In six pivots of a robotic hand, a nylon tongue sits between two ball bearings on a 5 mm dowel. On each side, 1.1 mm is left between the tongue's face and the bearing. Something has to fill that gap and set the joint's end play, which may be 0.15 mm in all.

The bearing's inner ring is 5 mm inside and 7.6 mm outside. Its shield and outer ring must not be touched. The part is dropped in over the dowel's end through an 11.4 mm hole, before the bearing is pressed on. Tongue, dowel and inner ring turn together. A sideways knock on the fingertip puts 20 N along the axis. There is no lubrication. We need 120 a year.

The gap calls for a thin ring that touches only the tongue and the inner ring. Those turn together, so it sees no rubbing and hardly any load: 20 N on π/4 x (7.5² - 5.1²) = 24 mm² is under 1 MPa. Acetal is ample, and it turns cleanly from rod and parts off without a burr that would spoil so short a length.

The length is what matters. At 1.05 mm it leaves 0.05 mm on each side, or 0.1 mm of end play in the joint, inside the 0.15 allowed.

The outside is 7.5 mm, just under the inner ring's 7.6, so it backs nearly the whole ring and stays off the shield. The bore is 5.1 mm, so it drops over the dowel without pressing.

The part in CadQuery (millimetres):

```python
"""Large spacer."""

import cadquery as cq

GAP = 0.3  # between printed faces that pass each other
LOOSE = 0.1  # play of a spacer or an arbor on its dowel
SHOULDER = 0.8  # behind each bearing
SPACER_LENGTH = SHOULDER + GAP - 0.05

pin = 5
ring = 7.6
d = ring - 0.1
length = SPACER_LENGTH

result = cq.Workplane("XY").circle(d / 2).circle((pin + LOOSE) / 2).extrude(length)
```
